Please design the gripping sole of a walking toy's paw. The paw carries about 1.4 N. The sole should hold on wood, tile and short carpet until the towed leg is bent back, then let the paw roll forward onto its hard toe.

Datum is the centre of the paw's window, heights from the floor. The window is 16.3 × 22.3 mm, long side fore and aft, corners 5 mm, in a plate whose inner face is at height 5.5. The sole is put in from inside. Two screw towers beside it leave 19.6 mm between them. On the plate, the paw's rounded heel wall stands 16.2 mm behind the centre; ahead there is more room.

Once the paw is closed, two posts about 2.5 mm thick press down from above. They stand 5 mm ahead of and 5 mm behind the centre, with their ends at height 3.3.

A child's 90 N pull must not bring the sole out. Four paws per toy: 800,000 a year.

Grip and a pull of 90 N ask for rubber that is soft on the floor yet stiff in bulk. I mould it in TPE at 60 Shore A.

The tread is 16 × 22 mm and follows a 30 mm radius fore and aft, so the paw rolls forward and doesn't trip on an edge. Seven cross ridges, 1 mm high at 3 mm pitch, do the gripping.

A flange stays inside the paw. The towers limit it to 19 mm across, only 1.35 mm of overlap per side, so I make it 32 mm long for 4.85 mm at each end, and 4.5 mm thick so that it resists folding through the window.

A 4 × 14.5 mm pocket takes both posts. Its floor is at height 3.5, so they press 0.2 mm into the rubber and keep the middle from buckling. The pull-out force has to be tested.

The part in FreeCAD (millimetres):

```python
"""Sole."""

import math
import FreeCAD as App
import Part
from FreeCAD import Vector

PAW_WALL = 1.5
PAW_PARTING = 25
PAW_WIDEST_Y = -9
WAISTLINE = (PAW_WIDEST_Y, PAW_PARTING, 31.5, 35.5, 33, 0)
BASE_ROWS = [(PAW_WIDEST_Y, z, half, toe, heel, 0) for z, half, toe, heel in ((4, 21, 18, 21), (7, 24.5, 24.5, 26), (12, 28, 30.5, 30), (19, 30.8, 34.5, 32.4))] + [WAISTLINE]
SOLE = (16, 22)
SOLE_ROCKER = 30
RIDGES = 7
RIDGE_PITCH = 3
RIDGE_HEIGHT = 1
SOLE_CORNER = 5
SOLE_POCKET = (4, 14.5)
POST_Z = 3.5
SOLE_FLANGE, FLANGE_CORNER, FLANGE_THICK = (19, 32), 8, 4.5  # shut inside the paw; meant to be too stiff at 60 Shore A for a child to pull through the window, which a test has to show


def outline(centres, radius, z):
    """A wire of equal arcs about the centres (x, y), counterclockwise from +x, joined by lines."""
    sweep = 2 * math.pi / len(centres)
    arcs = []
    for k, (x, y) in enumerate(centres):
        angles = [(k + part) * sweep for part in (0, 0.5, 1)]
        arcs.append([Vector(x + radius * math.cos(a), y + radius * math.sin(a), z) for a in angles])
    edges = []
    for k, arc in enumerate(arcs):
        edges.append(Part.Arc(*arc).toShape())
        edges.append(Part.makeLine(arc[2], arcs[(k + 1) % len(arcs)][0]))
    return Part.Wire(edges)


def tapered(centres, radius, z, height, taper=3):
    """A solid from the outline at z, narrowing over the height, which may be negative."""
    end_radius = radius - abs(height) * math.tan(math.radians(taper))
    return Part.makeLoft([outline(centres, radius, z), outline(centres, end_radius, z + height)], True, True)


def corner_centres(size, radius):
    x, y = size[0] / 2 - radius, size[1] / 2 - radius
    return [(x, y), (-x, y), (-x, -y), (x, -y)]


PAW_FLOOR = BASE_ROWS[0][1] + PAW_WALL

rise = lambda y: y * y / (2 * SOLE_ROCKER)
ridges = [(k - (RIDGES - 1) / 2) * RIDGE_PITCH for k in range(RIDGES)]
tread = [(y + dy, rise(y + dy) + dz) for y in ridges for dy, dz in ((-1, RIDGE_HEIGHT), (-0.6, 0), (0.6, 0), (1, RIDGE_HEIGHT))]

piece = tapered(corner_centres(SOLE, SOLE_CORNER), SOLE_CORNER, PAW_FLOOR, -PAW_FLOOR - 1)

profile = [Vector(-SOLE[0], y, z) for y, z in [*tread, (SOLE[1], PAW_FLOOR), (-SOLE[1], PAW_FLOOR)]]
tread_body = Part.Face(Part.makePolygon(profile + profile[:1])).extrude(Vector(2 * SOLE[0], 0, 0))
piece = piece.common(tread_body)

flange = tapered(corner_centres(SOLE_FLANGE, FLANGE_CORNER), FLANGE_CORNER, PAW_FLOOR, FLANGE_THICK)
piece = piece.fuse(flange).removeSplitter()

pocket_radius = SOLE_POCKET[0] / 2
pocket_y = SOLE_POCKET[1] / 2 - pocket_radius
pocket = tapered([(0, pocket_y), (0, -pocket_y)], pocket_radius, PAW_FLOOR + FLANGE_THICK, POST_Z - PAW_FLOOR - FLANGE_THICK)
piece = piece.cut(pocket).removeSplitter()

result = piece
Part.show(result)
```
